The gasket seals a cap to the end of a vacuum gripper's body at 0.6 bar below atmosphere. Seen from the end, the body is 230 × 58 mm with 5 mm outer walls and two upright webs, 22.5 mm either side of centre, that divide it into three chambers. All measures are from the centre of this face. The cap has two level channels, 12 mm high and 16 mm above and below centre, that must join the three chambers past the webs. M6 screws enter the webs at mid-height, and 10 mm threaded ports open through the cap at ±45 mm. When tight, the cap stands 1.7 mm off the body. Each machine has four such ends, 800 a year.

The gasket must seal the rim and the screws, yet leave air free to pass from chamber to chamber. EPDM sheet of 2 mm, squeezed to 1.7, gives 15% of compression, enough to take up a sawn end face.

Two windows, 210 × 14 mm, lie over the channels at ±16 mm. They run unbroken across the webs, so air can leave one chamber, pass along a channel and enter the next. Above and below them 6 mm of rubber remains on the 5 mm walls, and 9 mm at the sides. The strip between the windows is 18 mm high and has the 6.6 mm screw holes and 11 mm port holes. The outline is 228 mm long, 1 mm short at each side, so that squeezed rubber doesn't bulge out there. A flat shape like this comes off a cheap steel-rule die in one stroke.

The part in FreeCAD (millimetres):

```python
"""Cap gasket. Its two windows open the three chambers to the end cap's channels."""

import FreeCAD as App
import Part
from FreeCAD import Vector

M6_CLEAR = 6.6  # clearance hole
GRIP_W = 230
GRIP_H = 58
GRIP_WALL = 5
GASKET_T = 2
WEB_AT, PORT_AT = 22.5, 45
CHANNEL_AT = 16
SIDES = (-1, 1)


def rounded_plate(length, width, radius, y=0):
    plate = Part.makeBox(length, width, GASKET_T, Vector(-length / 2, y - width / 2, 0))
    upright = [e for e in plate.Edges if abs(e.CenterOfMass.z - GASKET_T / 2) < 1e-6]
    return plate.makeFillet(radius, upright)


def drill(x, d):
    return Part.makeCylinder(d / 2, GASKET_T, Vector(x, 0, 0))


gasket = rounded_plate(GRIP_W - 2, GRIP_H, 3)
for s in SIDES:
    gasket = gasket.cut(rounded_plate(GRIP_W - 4 * GRIP_WALL, 14, 4, s * CHANNEL_AT))
    gasket = gasket.cut(drill(s * WEB_AT, M6_CLEAR))
    gasket = gasket.cut(drill(s * PORT_AT, 11))

result = gasket
Part.show(result)
```
